In a corkscrew, a worm on a 3.4 mm steel shaft slides up into a pocket, and something has to end that slide squarely before the bend between shaft and coil wedges in the shaft's guide. The pocket is 11 mm wide, with a flat wooden end and a 3.9 mm guide hole in the middle. Taking as datum the height at which the bend can back a part on the shaft, that end is 48.4 mm above it when the worm is down, and the worm must be free to rise at least 44 mm. The part goes on over the shaft's top end and turns with it. It sees only the hand's lift, not the cork's pull, but it does see damp and wine. The yearly need is 20,000.

A plain ring is enough, since the bend backs it from below and the load is only a hand's lift. I saw it from stainless 304 tube with square ends and tumble off the burrs.

The 3.5 mm bore slips over the 3.4 mm shaft and leaves a thin gap for retaining compound. At 7.5 mm outside, the ring overlaps the guide hole by 1.8 mm all round, which gives 32 mm² of flat contact on the wood, and it still clears the pocket's wall by 1.75 mm. A length of 3 mm leaves 45.4 mm of slide.

CAD program (OpenSCAD, mm):

```openscad
// Stop ring.

$fn = 96;

tube_d = 7.5;
ring_bore = 3.5;
ring_l = 3;
eps = 0.01;

difference() {
    cylinder(d = tube_d, h = ring_l);
    translate([0, 0, -eps])
        cylinder(d = ring_bore, h = ring_l + 2 * eps);
}
```
